An outdoor control box, 680 mm wide and 760 mm high with corners of 40 mm radius, needs a back that carries all its gear. A 2 mm wall is welded round its edge.

From the centre, seen from inside: the inverter sits at (-215, -40), covers 180 × 360 mm and has M5 screws on 150 × 340 mm. Three device rails lie at heights 200, 30 and -200, with M5 screws at x = -80 and 220. The devices reach up to 60 mm above and below the middle rail, and 45 mm above and below the others; right of x = 80 it is only 50 mm on the middle rail and 39 mm on the lowest. The gear weighs 12 kg.

The box sheds about 360 W. Find room for a filter fan and an outlet filter, each with a cut-out of 124 mm square and four M5 screws on 138 mm, for a sounder in a 22.5 mm hole, and for an M5 earth screw. 30 a year.

The screws decide the thickness. Nuts behind the plate would have to be held from outside the box, so every screw goes into a thread in the plate itself. At 5 mm, an M5 thread has six turns. That also carries 12 kg without ribs, in plain S235.

The fan needs 124 mm of free height, and at the right the devices on the middle and lower rails leave 141 mm between them. It goes there, at (150, -95). The outlet goes high on the other side, at (-261, 270), above the inverter, so that the air crosses the box and rises past its main source of heat.

The sounder's hole is at the bottom, at (-20, -310), and the earth screw is at (280, -260), clear of the devices.

Outline, cut-outs and holes are laser-cut in one go, and 19 holes are tapped. The plate stays flat, and its threads are masked when the box is painted.

CAD program (CadQuery, mm):

```python
"""Box back."""

import cadquery as cq

SIDES = (-1, 1)


def grid(wide, high, centre=(0, 0)):
    return [(centre[0] + a * wide / 2, centre[1] + b * high / 2) for a in SIDES for b in SIDES]


BOX_W = 680
BOX_H = 760
BOX_R = 40
BOX_BACK_T = 5
SOUNDER_AT = (-20, -310)
BUTTON_HOLE = 22.5
INVERTER_AT, INVERTER_SPOTS = (-215, -40), (150, 340)
DIN_RAIL_L, DIN_RAIL_X, DIN_RAIL_Y = 320, 70, (200, 30, -200)
DIN_RAIL_SPOTS = [(DIN_RAIL_X + s * (DIN_RAIL_L / 2 - 10), y) for y in DIN_RAIL_Y for s in SIDES]
FAN_AT = (150, -95)
OUTLET_AT = (-261, 270)
VENT_CUTOUT = 124
VENT_SPOTS = (138, 138)
EARTH_AT = (280, -260)
BOX_BACK_HOLES = (grid(*INVERTER_SPOTS, INVERTER_AT) + DIN_RAIL_SPOTS + [EARTH_AT]
                  + grid(*VENT_SPOTS, FAN_AT) + grid(*VENT_SPOTS, OUTLET_AT))

vent = (
    cq.Workplane("XY")
    .box(VENT_CUTOUT, VENT_CUTOUT, BOX_BACK_T, centered=(True, True, False))
    .edges("|Z")
    .fillet(3)
)

result = (
    cq.Workplane("XY")
    .box(BOX_W, BOX_H, BOX_BACK_T, centered=(True, True, False))
    .edges("|Z")
    .fillet(BOX_R)
    .cut(vent.translate((*FAN_AT, 0)))
    .cut(vent.translate((*OUTLET_AT, 0)))
    .faces(">Z")
    .workplane(origin=(0, 0, 0))
    .pushPoints([SOUNDER_AT])
    .hole(BUTTON_HOLE)
    .faces(">Z")
    .workplane(origin=(0, 0, 0))
    .pushPoints(BOX_BACK_HOLES)
    .hole(5)
)
```
